- Drives the air that shoots a gel bead from a toy cannon: drawn back by a gear, then thrown forward by a spring, up to 4 times a second.
- Datum: the piston's front face at rest, on the bore's axis; distances run back.
- Cylinder: bore 10.2 mm, narrowing to 9.8 in front; outside 12.2; open end at 20.5.
- Seal: O-ring 7.5 x 1.5, soft silicone, greased.
- Gear: axis at 18.0, 14 below the bore; five teeth of a 14-tooth gear, module 0.8, 3.6 wide. Travel up to 17.
- Spring: 7.0 outside, seated at 41.3 on a fixed guide; it needs 37.1 of length at rest and pushes 7.4 N when cocked.
- Guide rails: from 20.6 back, a 1.5 mm slot each side at axis height, starting 5.0 from the axis; walls at 6.2.
- Damp.
- 200,000 a year.

The gear pulls well below the bore, so this is a piston with a rack slung under the cylinder. I mould both as one piece in PA6, for tough teeth; one slide forms the spring's bore.

The body is 9.5 mm across and 22.9 long, with the ring's groove near its front. The spring sits 4.2 mm behind the face, which gives it its 37.1 mm.

The rack is 3.2 mm wide with five teeth. It hangs from a web just behind the cylinder and runs forward beneath it with 0.05 mm of play. The gear presses the rack upward, and the cylinder backs it. The rack's nose goes on 4 mm ahead of the last tooth, so that 2.6 mm still lies under the cylinder after 17 mm of travel.

By then only 3.5 mm of the piston remains in the bore. Two wings, 1.2 mm thick, run in the rails and keep it from rolling.

CAD program (CadQuery, mm):

```python
"""Piston. x runs across, y back and z up; the brief's datum lies at (0, 5.5, 21)."""

from math import pi
import cadquery as cq

BORE_W = 21
CASE_X = 7.5
CASE_WALL = 1.3
SECTOR_AT = (23.5, 7)
RACK_MODULE = 0.8
RACK_GEAR = 14
RACK_TEETH = 5
RACK_U = 21.4
RACK_X = 1.6
RACK_NOSE = 4  # the rack runs on ahead of its last tooth, and stays under the cylinder when the piston is cocked
CYLINDER_D = 12.2
CYLINDER_U = (3.2, 26)
PISTON_U = (5.5, 28.4)
PISTON_D = 9.5
PISTON_RING = (7.5, 1.5)


def spun(profile):
    """An outline (radius, height) revolved about the barrel's axis."""
    return cq.Workplane(BORE).polyline(profile).close().revolve(360, (0, 0, 0), (0, 1, 0))


BORE = cq.Plane((0, 0, BORE_W), (1, 0, 0), (0, 0, 1))  # its y is the barrel's axis; heights along it are u
ROOM_X = CASE_X - CASE_WALL
GEAR_X = ROOM_X - 0.15

(u0, u1), r, groove = PISTON_U, PISTON_D / 2, PISTON_RING[0] / 2  # the ring is squeezed 10 to 21%, and drags 0.5 to 1.3 N
line, pitch = SECTOR_AT[1] + RACK_MODULE * RACK_GEAR / 2, pi * RACK_MODULE
rack = [p for k in range(RACK_TEETH) for u in [RACK_U - k * pitch] for p in ((u + 0.92, line + 1), (u + 0.32, line - 0.65), (u - 0.32, line - 0.65), (u - 0.92, line + 1))]
tip, back, web = rack[-1][0] - RACK_NOSE, BORE_W - CYLINDER_D / 2 - 0.05, CYLINDER_U[1] + 0.2  # the rack's back slides under the cylinder

body = spun([(0, u0), (r - 0.3, u0), (r, u0 + 0.3), (r, u0 + 1.1), (groove, u0 + 1.1), (groove, u0 + 3.1), (r, u0 + 3.1), (r, u1), (0, u1)])
rack_bar = (
    cq.Workplane("YZ")
    .polyline([(u1, BORE_W - 4), (u1, line + 1), *rack, (tip, line + 1), (tip, back), (web, back), (web, BORE_W - 4)])
    .close()
    .extrude(RACK_X, both=True)
    .edges(cq.selectors.NearestToPointSelector((0, u1, line + 1)))
    .fillet(1)
    .edges(cq.selectors.NearestToPointSelector((0, tip, back)))
    .fillet(0.5)
)
wings = cq.Workplane("XY", origin=(0, (web + u1) / 2, BORE_W)).box(2 * GEAR_X, u1 - web, 1.2)
hollow = spun([(0, u0 + 1.5), (2.3, u0 + 1.5), (2.4, u0 + 4.2), (3.62, u0 + 4.2), (3.92, u1), (0, u1)])

result = body.union(rack_bar).union(wings).cut(hollow)
```
